The pin joins a small castor fork to the base of a rolling toy and lets it swivel endlessly. Heights are from the top of the fork's web, upward.

- **Fork:** steel web 0.8 mm thick with a 2.5 mm hole. The pin must never turn or loosen in it.
- **Base:** greased plastic journal, 2.5 mm bore, from 0.7 to 7.7 mm. Its lower face rests on the pin.
- **Retention:** a bought push-on washer for a 2 mm shaft, 6 mm across and 0.3 thick, goes on from above. The castor may drop by no more than 0.3 mm when the toy is lifted.
- **Room:** a cord passes 9.5 mm up. Under the web the castor wheel leaves 2 mm near the axis.
- **Load:** 33 N upward from the wheel, 6 mm off the axis.
- **Environment:** indoors, with dust and fluff.
- **Number:** 100,000 a year.

The wheel's offset bends the pin with 33 x 6 = 198 N mm. At 2.4 mm diameter that is 198 / 1.36 = 146 MPa, which calls for steel. Cold heading in C10C forms the steps without cutting, and the steel stays soft enough to rivet.

A collar 4 mm across and 0.7 thick sits on the web and carries the base's lower face. The tail is riveted under the web to a head 3.4 mm across and 0.5 high, which clamps the web against the collar and stays inside the 2 mm of room.

The 2.4 mm journal runs with 0.1 mm of clearance. At 7.85 mm it steps down to 2 mm, and the washer is pushed onto that shoulder. This leaves 0.15 mm of float, so the washer cannot be pressed down until it brakes the swivel. The chamfered tip ends at 9.25 mm, just under the cord.

The part in CadQuery (millimetres):

```python
"""Swivel pin."""

import cadquery as cq

FORK_T = 0.8
FORK_TOP = 14.3
SWIVEL_D, SWIVEL_COLLAR, SWIVEL_RIVET, SWIVEL_JOURNAL = 2.4, (4, 0.7), (3.4, 0.5), 7  # the greased pin turns with the fork
SHAFT_D = 2
LEAD_IN = 0.3

SWIVEL_LOW = FORK_TOP + SWIVEL_COLLAR[1]
SWIVEL_TOP = SWIVEL_LOW + SWIVEL_JOURNAL
CLIP_Z = SWIVEL_TOP + 0.15 - FORK_TOP  # above the web's top


def swivel_profile(riveted=True):
    """z = 0 is the face of the collar that lies on the fork; the tail is riveted over under the web."""
    r, (collar, thick), (head, high), seat, tip = SWIVEL_D / 2, SWIVEL_COLLAR, SWIVEL_RIVET, SHAFT_D / 2, CLIP_Z + 1.4
    low = -FORK_T - high * (1 if riveted else (head / SWIVEL_D) ** 2)
    tail = [(head / 2, low), (head / 2, -FORK_T), (r, -FORK_T)] if riveted else [(r, low)]
    return [(0, low), *tail, (r, 0), (collar / 2, 0), (collar / 2, thick), (r, thick), (r, CLIP_Z), (seat, CLIP_Z), (seat, tip - LEAD_IN), (seat - 0.2, tip), (0, tip)]


riveted = True
profile = swivel_profile(riveted)

pin = cq.Workplane("XZ").polyline(profile).close().revolve(360, (0, 0, 0), (0, 1, 0))

result = pin
```
